This arm holds a ward robot's right drive wheel and gearmotor, and swings 5° each way. Datum: floor under mid-axle, on the centreline; x rearward, y right, z up, mm.

- Pivot: 16 mm shaft along y at x -170, z 78, in bushes 18 outside with 1 mm flanges. Fixed lugs fill y 77.5 to 82.5 and 162.5 to 167.5.
- Gear case: flat face at y 161; M6 bolts at x ±36, z 80 and 125. Its 63 mm motor runs inward at x 0, z 102.5.
- Spring foot: 42 across, at x -72, y 122.5, z 55, with an M5 screw from above; up to 850 N.
- Buffer tips at x -70, y 60, z 93 and 115 end the swing.
- An M6 stud at x -115, y 122.5 draws the arm up at assembly, from 22° down, and is then taken out.
- Wheel at x 0, y 222.5: up to 540 N, 18 Nm.
- Wet floors. 300 a year.

The wheel stands 64 mm outside the plate that its gear case bolts to, so 540 N bends that plate with 35 Nm. A flat arm would twist. A channel takes it at the pivot as a pair of forces, on cheeks 72 mm apart.

It is laser cut and bent from 5 mm S355. Spread over 92 mm of cheek, 35 Nm gives about 90 MPa; the stronger steel leaves room for the twist and the motor hole.

The web carries the spring, with an M5 thread for its foot. It runs on under the motor, 16 mm clear, and backs the outer cheek past the last bolts, narrowing from 51 to 31 mm. The inner cheek stops at x -48, ahead of the motor. From its top a tab reaches between the buffers, 8.5 mm from each.

The 65 mm motor hole ends 7.5 mm above the bend, so it is cut after bending. The two 18 mm pivot holes end only 6.5 mm above it, so they too are left until then, and bored in line to H7 for their bushes. A 24 x 7 mm slot lets the arm swing round the stud.

The part in CadQuery (millimetres):

```python
"""Right carrier. A channel that pivots on the cross shaft: the gear case bolts to its outer cheek, the spring stands on its web, and its tab runs between the buffers.

The web runs on under the motor, and backs the outer cheek as far as its last bolts."""

import cadquery as cq

wheel_d = 125
axle_z = wheel_d / 2
pivot_x = -170
pivot_z = 78
bush_d = 18
carrier_t, cheek_in, cheek_out, web_z, tab_z = 5, 86.5, 158.5, 52.5, 104  # middle planes of the sheet
web_taper_ys, web_root_r = (110, 130), 12  # the web's free edge under the motor: at the inner cheek's end, and at the outer cheek's
spring_x = -72
spring_y = 122.5
jack_x = -115
buffer_x = -70
case_w = 88
module = 1.25
gear_teeth = 44
pinion_teeth = 20
motor_up = module * (gear_teeth + pinion_teeth) / 2
motor_d = 63
motor_hole = motor_d + 2  # in the carrier; it lies near a bend, and is cut after bending
carrier_bolts = [(x, y) for x in (-36, 36) for y in (17.5, 62.5)]
CLEAR = {3: 3.4, 4: 4.5, 5: 5.5, 6: 6.6, 8: 9}


def prism(points, length, plane):
    """A prism on a plane, its outline through (u, v) or (u, v, corner radius)."""
    body = cq.Workplane(plane).polyline([p[:2] for p in points]).close().extrude(length)
    for u, v, radius in (p for p in points if len(p) == 3):
        middle = plane.toWorldCoords((u, v, length / 2)).toTuple()
        body = body.edges(cq.selectors.NearestToPointSelector(middle)).fillet(radius)
    return body


nose, tail, end, low, high, top = pivot_x - 20, -48, case_w / 2 + 2, web_z - carrier_t, pivot_z + 15, axle_z + motor_up + 40
half_t = carrier_t / 2
r_in = 1.5 * carrier_t  # inside and outside radii of the bends
r_out = r_in + carrier_t

section = [
    (45, tab_z + half_t),
    (cheek_in + half_t, tab_z + half_t, r_out),
    (cheek_in + half_t, web_z + half_t, r_in),
    (cheek_out - half_t, web_z + half_t, r_in),
    (cheek_out - half_t, top),
    (cheek_out + half_t, top),
    (cheek_out + half_t, web_z - half_t, r_out),
    (cheek_in - half_t, web_z - half_t, r_out),
    (cheek_in - half_t, tab_z - half_t, r_in),
    (45, tab_z - half_t),
]
side = [(nose, low), (end, low), (end, top, 10), (-end, top, 30), (pivot_x, high), (nose, high, 14)]
web_cut = [(tail, 0), (end, 0), (end, web_taper_ys[1]), (tail, web_taper_ys[0], web_root_r)]

carrier = (
    prism(section, end - nose, cq.Plane.named("YZ", (nose, 0, 0)))
    .intersect(prism(side, -200, cq.Plane.named("XZ")))
    .cut(
        cq.Workplane("XY", origin=(buffer_x - 90, cheek_in, high))
        .rect(140, 100)
        .extrude(top - high)
    )
    .cut(prism(web_cut, top, cq.Plane.named("XY")))
)

# holes through the cheeks
carrier = (
    carrier.copyWorkplane(cq.Workplane("XZ"))
    .pushPoints([(pivot_x, pivot_z)])
    .circle(bush_d / 2)
    .cutBlind(-200)
    .pushPoints([(0, axle_z + motor_up)])
    .circle(motor_hole / 2)
    .cutBlind(-200)
    .pushPoints([(x, axle_z + y) for x, y in carrier_bolts])
    .circle(CLEAR[6] / 2)
    .cutBlind(-200)
)

# holes through the web
carrier = (
    carrier.copyWorkplane(cq.Workplane("XY", origin=(0, 0, low)))
    .pushPoints([(spring_x, spring_y)])
    .circle(5 / 2)
    .cutBlind(2 * carrier_t)
    .pushPoints([(jack_x + 8.5, spring_y)])
    .slot2D(24, 7)  # for the M6 jacking stud
    .cutBlind(2 * carrier_t)
)

result = carrier
```
